The gear end of an indexing table's cast housing is open for assembly. This part shuts it oil-tight, supports two gear shafts and carries the belt box. Datum: x outward from the gasket, y from the table's axis, z above the bed.
- Housing face: y -179.5 to 114.5, sides leaning in 1°, z 0 to 163, cut back to z 2 between y -105 and 55.
- Housing holes: M8 at y -167, -15, 102 and z 11, 153; 8 mm dowels at (-169, 138) and (104, 28).
- Bearings 6204, 47 x 14 mm, from x 0, at (-22, 76) and (31.7, 82): 0.4 mm end play, up to 3.7 kN radially.
- The second shaft, 20 mm thick, leaves through a 20x35x7 seal; its pulley starts at x 37.
- Belt box: back at x 22, covering the face beyond y -48; 70 mm bore and four M8 on a 110 mm square round that shaft.
- Oil stands at z 127.
- 400 a year.

The part is a lid and a bearing carrier in one, so it is sand cast in cast iron and milled all over except in its recess. Its outline repeats the housing's face from z 2 up, and so stays clear of the bed.

At 22 mm thick it meets the belt box and has depth for bearing seats of 14.4 mm, which give the 0.4 mm of end play. The load presses on a seat with only 3,700 / (47 × 14) = 5.6 N/mm².

A spigot of 69.97 mm stands 8 mm proud round the driven shaft. It centres the belt box, houses the seal and stays 7 mm clear of the pulley. The box's M8 holes are blind, so no oil follows the screws. The cover's own screw heads are sunk 8.5 mm deep, because the box sits over some of them.

One dowel hole is round. The other is a slot 8.01 mm wide that points at it and takes up the scatter of their 294 mm distance. A recess 10 mm deep, away from the bearings, saves about 0.8 kg.

The part in CadQuery (millimetres):

```python
"""Gear cover. The program's x and y are the datum's y and z; its z is the datum's x plus 203."""

import math
import cadquery as cq

CAM_MODULE = 2
CAM_TEETH = 58
PINION_TEETH = 14
INPUT_MODULE, COUNTER_TEETH, INPUT_TEETH = 1.5, 53, 19
CAM_Y, CAM_Z, DRIVE_Z = -94, 76, 82
COUNTER_Y = CAM_Y + CAM_MODULE * (CAM_TEETH + PINION_TEETH) / 2
INPUT_CENTRES = INPUT_MODULE * (COUNTER_TEETH + INPUT_TEETH) / 2
INPUT_RISE = math.degrees(math.asin((DRIVE_Z - CAM_Z) / INPUT_CENTRES))
INPUT_Y = COUNTER_Y + INPUT_CENTRES * math.cos(math.radians(INPUT_RISE))
COUNTER_AXIS = (COUNTER_Y, CAM_Z)
INPUT_AXIS = (INPUT_Y, DRIVE_Z)
SEAT = 0.01
SLIP = 0.03
END_PLAY = 0.4
PITCH = {4: 0.7, 5: 0.8, 6: 1, 8: 1.25}
CLEARANCE = {5: 5.5, 6: 6.6, 8: 9}
COUNTERBORE = {5: 10, 8: 14}
DOWEL_D = 8
DOWEL_SLOT = (1, DOWEL_D + SEAT)  # for the second dowel of a pair: length of its flanks, width
BREAK = 0.3
SEAT_CHAMFER = 0.8
DRAFT = 1
EDGE_R = 3
LEAN = math.tan(math.radians(DRAFT))
DECK_Z = 163
FRONT_Y = -179.5
REAR_Y = 114.5
RELIEF_Z = 2
BALL_BEARING, BEARING_X, BEARING_SHOULDER_D = (20, 47, 14), (149, 203), 41  # 6204
BEARING_RELIEF = 2
COUNTER_END_X = BEARING_X[1] + BALL_BEARING[2]
INPUT_SEAL = (20, 35, 7)
INPUT_WAY_D = 24
COVER_X, PIVOT_D, PIVOT_END_X, PIVOT_CHAMFER = (203, 225), 70, 233, 1
COVER_SCREWS = [(y, z) for y in (-167, -15, 102) for z in (11, 153)]
COVER_DOWELS = [(-169, 138), (104, 28)]
COVER_SCREW_X = 216.5
COVER_SEAT_X, RECESS_DEPTH, RECESS_DRAFT = COUNTER_END_X + END_PLAY, 10, 10
RECESS_Y, RECESS_Z, RECESS_R = (-155, -56), (23, 141), 12
BOX_SCREWS = [(u, v) for u in (-55, 55) for v in (-55, 55)]
BOX_TAP_DEPTH = 13


def turned(*points):
    """A closed outline of (radius, z), revolved about z."""
    return cq.Workplane("XZ").polyline(points).close().revolve(360, (0, 0, 0), (0, 1, 0))


def cylinder(d, depth):
    """A cylinder that goes down from z = 0."""
    return cq.Workplane("XY").circle(d / 2).extrude(-depth)


def drilled(d, depth):
    """The room of a blind hole that goes down from z = 0 and ends in the drill's point."""
    return turned((0, 0), (0, -depth - 0.3 * d), (d / 2, -depth), (d / 2, 0))


def bored(d, depth, lead=SEAT_CHAMFER):
    """The room of a seat that goes down from z = 0, with a chamfer at its mouth."""
    return turned((0, 0), (0, -depth), (d / 2, -depth), (d / 2, -lead), (d / 2 + lead, 0))


def tapped(d, depth):
    """The room of a blind tapped hole, drilled three pitches deeper than its thread."""
    return drilled(round(d - PITCH[d], 1), depth + 3 * PITCH[d]).union(cylinder(d, depth))


def placed(tool, points, z):
    """Copies of a tool at the given points, at one height."""
    return (
        cq.Workplane("XY", origin=(0, 0, z))
        .pushPoints(points)
        .eachpoint(lambda loc: tool.val().moved(loc), True)
    )


def dowel_slot(first, second, start, end):
    """The slot for the second dowel of a pair. It points at the first, and so takes up the scatter of their distance."""
    flanks, width = DOWEL_SLOT
    angle = math.degrees(math.atan2(first[1] - second[1], first[0] - second[0]))
    return (
        cq.Workplane("XY", origin=(*second, start))
        .slot2D(flanks + width, width, angle)
        .extrude(end - start)
    )


inner, outer = COVER_X
low, high = RELIEF_Z, DECK_Z

# The outline of the housing's gear face, from 2 mm above the bed
cover = (
    cq.Workplane("XY", origin=(0, 0, inner))
    .polyline([
        (FRONT_Y + low * LEAN, low),
        (REAR_Y - low * LEAN, low),
        (REAR_Y - high * LEAN, high),
        (FRONT_Y + high * LEAN, high),
    ])
    .close()
    .extrude(outer - inner)
    .edges("|Z")
    .fillet(EDGE_R)
    .faces("|Z")
    .edges()
    .chamfer(BREAK)
)

# pilots the belt box, which may also be bolted on pointing down
pivot = (
    cq.Workplane("XY", origin=(*INPUT_AXIS, inner))
    .circle((PIVOT_D - SLIP) / 2)
    .extrude(PIVOT_END_X - inner)
    .faces(">Z")
    .edges()
    .chamfer(PIVOT_CHAMFER)
)
cover = cover.union(pivot)

# cast into the inner face, to save weight
recess = (
    cq.Workplane("XY", origin=(sum(RECESS_Y) / 2, sum(RECESS_Z) / 2, inner))
    .placeSketch(
        cq.Sketch()
        .rect(RECESS_Y[1] - RECESS_Y[0], RECESS_Z[1] - RECESS_Z[0])
        .vertices()
        .fillet(RECESS_R)
    )
    .extrude(RECESS_DEPTH, taper=RECESS_DRAFT)
    .faces(">Z")
    .edges()
    .fillet(EDGE_R)
)
cover = cover.cut(recess)

# housing seats 6204
bearing_seat = (
    bored(BALL_BEARING[1], COVER_SEAT_X - inner)
    .union(cylinder(BEARING_SHOULDER_D, COVER_SEAT_X - inner + BEARING_RELIEF))
    .rotate((0, 0, 0), (1, 0, 0), 180)
)
cover = cover.cut(placed(bearing_seat, [COUNTER_AXIS, INPUT_AXIS], inner))

# seat of the shaft seal
seal_seat = bored(INPUT_SEAL[1], PIVOT_END_X - outer).union(cylinder(INPUT_WAY_D, PIVOT_END_X - inner))
cover = cover.cut(placed(seal_seat, [INPUT_AXIS], PIVOT_END_X))

box_screws = [(INPUT_AXIS[0] + u, INPUT_AXIS[1] + v) for u, v in BOX_SCREWS]
cover = cover.cut(placed(tapped(8, BOX_TAP_DEPTH), box_screws, outer))

screw_hole = bored(COUNTERBORE[8], outer - COVER_SCREW_X, BREAK).union(cylinder(CLEARANCE[8], outer - inner))
cover = cover.cut(placed(screw_hole, COVER_SCREWS, outer))

cover = cover.cut(placed(bored(DOWEL_D, outer - inner, BREAK), COVER_DOWELS[:1], outer))
cover = cover.cut(dowel_slot(*COVER_DOWELS, inner, outer))  # under the belt box

result = cover
```
